This is the largest suction cup of a pneumatic gripper that lifts flat glass and oily sheet metal. Heights are from the lip plane.

- Lip 50 mm across; total height at most 20 mm.
- Lifts 2.6 kg of level work at 60 kPa below atmosphere while accelerating upward at 5 m/s², and holds at least twice that force.
- The work must not slide when the arm swings.
- The top meets a flat holder face, 35 mm across, with an M6 thread on the cup's axis. The joint must be airtight without a separate seal.
- A drilled ISO 7380-2 M6 collar screw comes in from below: head 13.6 x 3.3 mm, air bore 3 mm. It must stay in the cup before fitting, and its head must never touch the work.
- 50,000 a year, from tools that open in two halves, with no knife trimming.

The cup must hold 2 × 2.6 × (9.81 + 5) = 77 N. A 3 mm sealing band leaves a radius of 22 mm under vacuum, so 0.06 × π × 22² = 91 N. Allowing 0.85 for a lip that creeps on oil gives 78 N. That is close, and needs a pull test.

Nitrile rubber withstands the oil. The cup is pressed from a slug in two plates that part on the rim behind the lip, so no flash reaches the seal.

Five rings of ribs, their tops level at 2.5 mm, stop the skirt and grip the work. Four 2 mm paths keep the air moving when they are seated.

The screw seat lies at 7 mm, which puts the head's lower face at 3.7 mm, 1.2 mm behind the rib tops. The pocket's 13 mm mouth snaps over the collar. Above the seat, 10 mm of rubber is squeezed by the screw, and the flat boss top seals on the holder.

The part in build123d (millimetres):

```python
"""Cup 50."""

from math import asin, degrees, radians, tan
from typing import NamedTuple
from build123d import *

class Mount(NamedTuple):
    """The stepped bore for the host's hollow screw."""
    hole_d: float
    mouth_d: float      # of the pocket; smaller than the head, which snaps in behind it
    air_bore: float     # the clear passage through the screw


class Cup(NamedTuple):
    """The sizes of one cup. Its axis is Z, and its lip lies on z = 0."""
    lip_d: float
    height: float
    rim: float          # thickness of the lip's edge
    skirt_slope: float  # degrees from the lip plane
    blend_r: float      # from the skirt into the boss
    boss_d: float       # at the top
    boss_draft: float   # degrees
    edge_r: float       # round the top of the boss
    mount: Mount
    pocket_depth: float
    band_w: float       # the smooth sealing band
    band_step: float    # from the band into the ribbed dish
    dish_depth: float   # from the lip plane to the mouth of the pocket
    level_floor: bool   # the dish is level out to the last ring, so that the ribs seat together; otherwise it is one cone
    rings: int          # of ribs
    ring_start: float   # from the mouth to the middle of the first ring
    ring_pitch: float
    rib_h: float        # at the rib's middle


M6 = Mount(hole_d=5.7, mouth_d=10, air_bore=3)         # ISO 7380-1 M6 button head, 10.5 x 3.3
M6_COLLAR = M6._replace(mouth_d=13)                    # ISO 7380-2 M6 button head with collar, 13.6 x 3.3
CUP_50 = Cup(lip_d=50, height=17, rim=0.6, skirt_slope=42, blend_r=5, boss_d=29.8, boss_draft=1, edge_r=2,
             mount=M6_COLLAR, pocket_depth=3.5, band_w=3, band_step=0.7,  # pocket and band
             dish_depth=3.5, level_floor=True, rings=5, ring_start=1.5, ring_pitch=2.5, rib_h=1)  # dish and ribs
BAND_RISE = 0.4   # the band is a flat cone, so that its outer edge seals first
STEP_R = 0.2
LIP_LAND = 0.5    # the band's flat outer edge
LIP_R = 0.25
RIM_R = 0.4       # on the back of the rim
FLOOR_BLEND_R = 1  # from a level floor into the skirt
RIB_W = 1.4
RIB_R = 0.1       # round the rib's top
DIMPLE_D = 1.1    # the shallow round mark on each end of a rib
DIMPLE_DEPTH = 0.05
AIR_PATHS = 4
AIR_PATH_W = 2
MOUTH_R = 0.4
BEAD_H = 1        # the bead at the mouth keeps the screw in the cup
BEAD_W = 0.25     # how far the pocket widens behind it, to the size of the head
POCKET_R = 0.5    # corner of the head's seat
HOLE_R = 0.3      # leads the screw into the hole


def ring_radii(cup):
    return [cup.mount.mouth_d / 2 + cup.ring_start + i * cup.ring_pitch for i in range(cup.rings)]


def band_r(cup):
    """Radius of the sealing band's inner edge."""
    return cup.lip_d / 2 - cup.band_w


def floor_r(cup):
    """Radius from which the dish falls toward the band."""
    return ring_radii(cup)[-1] if cup.level_floor else cup.mount.mouth_d / 2


def dish_z(cup, r):
    """Height of the dish over the lip plane at radius r."""
    fall = cup.dish_depth - BAND_RISE - cup.band_step
    return cup.dish_depth - fall * max(r - floor_r(cup), 0) / (band_r(cup) - floor_r(cup))


def seat_z(cup):
    """Height of the face that the screw's head bears on."""
    return cup.dish_depth + cup.pocket_depth


def skirt_root(cup):
    """Radius and height at which the skirt's cone meets the boss."""
    rise, lean = tan(radians(cup.skirt_slope)), tan(radians(cup.boss_draft))
    z = (cup.rim + rise * ((cup.lip_d - cup.boss_d) / 2 - lean * cup.height)) / (1 - rise * lean)
    return cup.boss_d / 2 + lean * (cup.height - z), z


cup = CUP_50

lip_r, hole_r, mouth_r = cup.lip_d / 2, cup.mount.hole_d / 2, cup.mount.mouth_d / 2
pocket_r, bead_z = mouth_r + BEAD_W, cup.dish_depth + BEAD_H
floor_edge = [((floor_r(cup), cup.dish_depth), FLOOR_BLEND_R)] if cup.level_floor else []
corners = [  # of the half section, each with its radius
    ((lip_r, 0), LIP_R),
    ((lip_r, cup.rim), RIM_R),
    (skirt_root(cup), cup.blend_r),
    ((cup.boss_d / 2, cup.height), cup.edge_r),
    ((hole_r, cup.height), 0),
    ((hole_r, seat_z(cup)), HOLE_R),
    ((pocket_r, seat_z(cup)), POCKET_R),
    ((pocket_r, bead_z + BEAD_W), 0),
    ((mouth_r, bead_z), 0),
    ((mouth_r, cup.dish_depth), MOUTH_R),
    *floor_edge,
    ((band_r(cup), BAND_RISE + cup.band_step), STEP_R),
    ((band_r(cup), BAND_RISE), STEP_R),
    ((lip_r - LIP_LAND, 0), 0),
]
with BuildPart() as ribs:
    # The ribs between two air paths: flat tops, round ends, and a dimple on each end
    for r in ring_radii(cup):
        end = degrees(asin((AIR_PATH_W + RIB_W) / 2 / r))
        top = dish_z(cup, r) - cup.rib_h
        with BuildSketch(Plane.XY.offset(top)):
            with BuildLine(mode=Mode.PRIVATE):
                middle = CenterArc((0, 0), r, end, 360 / AIR_PATHS - 2 * end)
            SlotArc(middle, RIB_W)
        extrude(amount=dish_z(cup, r - RIB_W) - top)
        fillet(ribs.edges(Select.LAST).group_by(Axis.Z)[0], RIB_R)
        with BuildSketch(Plane.XY.offset(top)):
            with Locations(middle @ 0, middle @ 1):
                Circle(DIMPLE_D / 2)
        extrude(amount=DIMPLE_DEPTH, mode=Mode.SUBTRACT)

with BuildPart() as part:
    # Boss, skirt, sealing band, dish and stepped bore
    with BuildSketch(Plane.XZ) as section:
        Polygon(*[point for point, _ in corners], align=None)
        for point, radius in corners:
            if radius:
                fillet(section.vertices().sort_by_distance(point)[0], radius)
    revolve(axis=Axis.Z)

    # The rings of ribs, parted by the air paths
    with PolarLocations(0, AIR_PATHS):
        add(ribs.part)

result = part.part
```
